The owner of a pool robot finds and lifts it by a handle that floats on the surface, at the end of a 2 mm braided polypropylene cord up to 3 m long. The cord floats by itself, so your part has to carry only its own weight in the water.

It must take a hand or the hook of a pool pole, up to 25 mm wide, and hold 80 N when the robot comes out full of water. The cord is tied on and must not slide round into the grip. Nothing else limits its shape, but it should be easy to see and have no sharp edges for wet hands. It floats in full sun and chlorinated water for whole seasons. Volume is 30,000 a year.

Unfilled polypropylene floats as a solid, so the ring needs no sealed hollow that could leak. The margin is small: 11 cm³ at 0.905 g/cm³ leaves about 1 g of lift. It must be a UV-stabilised grade, without heavy fillers.

The ring is 82.6 mm across, with an 8 mm section rounded for the hand. A small eye inside it holds the knot in one place and still leaves about 49 mm for fingers or a hook.

An 8 mm section would sink and cool slowly in the mould. Grooves 5 mm deep, cut from below into ring and eye, leave walls of about 2.7 mm in the ring. They fill with water, so the ring still floats, but with less lift than a solid one. Left plain, the grooves' mouths would be bare corners of about 80°, under the fingers and the cord, and would miss the need for no sharp edges. Both rims of each groove are therefore rounded to 0.5 mm.

Pulled at opposite points, the ring bends with 0.318 × 80 × 37.3 = 950 N mm. On roughly 50 mm³ that is 19 MPa, below yield, but to be tested warm.

The part in CadQuery (millimetres):

```python
"""Retrieval ring. Lies on z = 0, with its eye on +x. It floats on its cord, and is the handle by which the robot is hooked and lifted out."""

import cadquery as cq
import math

DRAFT = 1
RING_R, RING_SECTION, RING_EYE_AT, RING_EYE_R, RING_EYE_WALL = 37.3, 8, 25.5, 7, 5
RING_GROOVE, RING_EYE_GROOVE, RING_GROOVE_DEPTH = 2.4, 1.3, 5  # core out the ring and its eye from below
RING_RIM = 0.5  # rounds the grooves' rims for wet hands and the cord


def lean(height, angle=DRAFT):
    """What a face of that height loses to its draft."""
    return abs(height) * math.tan(math.radians(angle))


def turned(corners, rounded, rounding):
    """A section (radius, height) revolved about z, with the selected corners rounded."""
    section = cq.Sketch().polygon(corners + corners[:1]).vertices(rounded).fillet(rounding).reset()
    return cq.Workplane("XZ").placeSketch(section).revolve(360, (0, 0, 0), (0, 1, 0))


def loop(radius, width, height):
    half, rounding = width / 2, min(width, height) / 2 - 0.5
    corners = [
        (radius - half + 0.1, 0),
        (radius + half - 0.1, 0),
        (radius + half, RING_SECTION / 2),
        (radius + half - 0.1, height),
        (radius - half + 0.1, height),
        (radius - half, RING_SECTION / 2),
    ]
    return turned(corners, "<Y or >Y", rounding)


def groove(radius, width):
    roof, rounding = width / 2, 0.4 * width
    mouth = roof + lean(RING_GROOVE_DEPTH)
    corners = [
        (radius - mouth, 0),
        (radius + mouth, 0),
        (radius + roof, RING_GROOVE_DEPTH),
        (radius - roof, RING_GROOVE_DEPTH),
    ]
    return turned(corners, ">Y", rounding)


ring = (
    loop(RING_R, RING_SECTION, RING_SECTION)
    .union(loop(RING_EYE_R, RING_EYE_WALL, RING_SECTION - 0.5).translate((RING_EYE_AT, 0, 0)))
    .cut(groove(RING_R, RING_GROOVE))
    .cut(groove(RING_EYE_R, RING_EYE_GROOVE).translate((RING_EYE_AT, 0, 0)))
)
# the grooves' rims are the only edges that lie wholly at the underside
ring = ring.edges().filter(lambda e: e.BoundingBox().zmax < 0.2).fillet(RING_RIM)

result = ring
```
